When the lift chains of our palletizer are off, something must hold the raised carriage. Please design the rod for it.

The fitter pushes it from behind through two aligned 26 mm holes in the column, a tube 300 mm square with 8 mm walls. The carriage plate then rests on the end that stands out in front, between 63 and 83 mm from the column's front face. Carriage, arm and gripper weigh 225 kg, or 2.2 kN; their tilting is taken by the guides.

Between jobs the rod must stay on the machine and not shake loose. There is an M16 thread through the 24 mm plate at the column's foot for that, with free height above it. The fitter must be able to loosen the rod after a year in dust. We build 60 machines a year, with one rod each.

The load hangs up to 83 mm in front of the column, so the rod bends: 2,200 N × 83 mm = 183 N m. At 25 mm diameter the section modulus is 1,534 mm³ and the stress 119 MPa, which C45 bar carries easily. The 25 mm also slides freely in the 26 mm holes.

Column and carriage together need 383 mm. The rod's full diameter is 440 mm long, which leaves 57 mm behind the column to hold.

One end is turned down to an M16 stud 20 mm long. It screws into the 24 mm plate, and the rod's shoulder seats on top. On a stud 16 mm thick right up to the shoulder the thread cannot be finished, and the last 3 mm or so would hold the shoulder off the plate. So the stud has a groove beside the shoulder, 5 mm wide and 13 mm in diameter, which leaves 15 mm of thread. An 8 mm cross hole, 15 mm from the other end, takes a tommy bar to break it loose. The rest is bright bar left at its diameter, so the lathe only works on one end. Blackening with a film of oil keeps rust off without adding thickness; without the oil it hardly protects.

The model, in FreeCAD:

```python
"""Parking rod. Its eye takes a tommy bar."""

import FreeCAD as App
import Part
from FreeCAD import Vector

PARKING_D = 25
PARKING_L = 440
PARKING_STUD = (16, 20)
PARKING_GROOVE = (13, 5)  # diameter and width; the thread ends in it, so that the shoulder seats
PARKING_EYE = (8, 15)
X = Vector(1, 0, 0)
Z = Vector(0, 0, 1)


def lathe_section(points):
    """Half a section, as (diameter, z), to revolve about z."""
    corners = [Vector(d / 2, 0, z) for d, z in points]
    return Part.Face(Part.makePolygon(corners + corners[:1]))


PARKING_SECTION = [(0, -PARKING_STUD[1]), (PARKING_STUD[0] - 3, -PARKING_STUD[1]), (PARKING_STUD[0], 1.5 - PARKING_STUD[1]), (PARKING_STUD[0], -PARKING_GROOVE[1]),
                   (PARKING_GROOVE[0], -PARKING_GROOVE[1]), (PARKING_GROOVE[0], 0), (PARKING_D - 4, 0), (PARKING_D, 2),
                   (PARKING_D, PARKING_L), (0, PARKING_L)]
PARKING_EYE_AT = Vector(-PARKING_D, 0, PARKING_L - PARKING_EYE[1])

rod = lathe_section(PARKING_SECTION).revolve(Vector(0, 0, 0), Z, 360)
eye = Part.makeCylinder(PARKING_EYE[0] / 2, 2 * PARKING_D, PARKING_EYE_AT, X)

result = rod.cut(eye)
Part.show(result)
```
